- The pivot of a small thumb-turned dial, which must never come apart in use.
- The dial has two sheet cheeks, each 1.2 mm thick, 6.5 mm over their outsides, with 4.0 mm holes in line.
- Between them sits the eye of a fixed rod, bent from 3 mm wire, bore 4 mm.
- A leaf spring pushes the dial against the rod with up to 49 N.
- The dial must turn freely, and fixing the pivot must not squeeze the cheeks together.
- Compound and water reach it daily.
- One per box, 2,000 a year.

An ordinary rivet swells in its hole and draws the sheets together, which would lock the dial. This one has a shoulder that takes the riveting force instead.

The shoulder is 3.85 mm in diameter, 0.15 mm under the holes, and 6.7 mm long. It stands 0.2 mm proud of the cheeks, so they stay apart and turn. The tail is peened against the shoulder's end to a head 5.2 mm across and 0.8 mm thick. The model shows it peened; it is turned 3 mm across and 2.4 mm long, which gives the head's 17 mm³ and passes the holes. The other end has a domed head, 5.6 mm across and 1.8 mm high. Both overlap the 4 mm holes by at least 0.6 mm.

Strength is no issue: 49 N on two sections of 11.6 mm² is 2 MPa. The size comes from the eye. It is turned in stainless 304, which is ductile enough to peen, then tumbled and passivated.

The model, in OpenSCAD:

```openscad
// Rivet. Its tail is peened over a shoulder that stands clear of the dial, so the cheeks stay apart and turn freely.

$fn = 96;

DIAL_W = 6.5;
RIVET_HEAD_D = 5.6;
RIVET_HEAD_H = 1.8;
RIVET_D = 3.85;
RIVET_L = DIAL_W + 0.2;
PEEN_D = 5.2;
PEEN_H = 0.8;
end_d = PEEN_D;
end_l = PEEN_H;

// domed head: sphere radius from its width and height, and the angle from its tip to its rim
top = RIVET_L + RIVET_HEAD_H;
dome_r = (pow(RIVET_HEAD_D / 2, 2) + pow(RIVET_HEAD_H, 2)) / (2 * RIVET_HEAD_H);
dome_angle = asin(RIVET_HEAD_D / 2 / dome_r);
dome_steps = 24;

rotate_extrude()
    polygon(concat(
        [
            [0, -end_l],
            [end_d / 2, -end_l],
            [end_d / 2, 0],
            [RIVET_D / 2, 0],
            [RIVET_D / 2, RIVET_L],
            [RIVET_HEAD_D / 2, RIVET_L]
        ],
        [
            for (i = [1 : dome_steps])
                let (a = dome_angle * (1 - i / dome_steps))
                [dome_r * sin(a), top - dome_r * (1 - cos(a))]
        ]
    ));
```
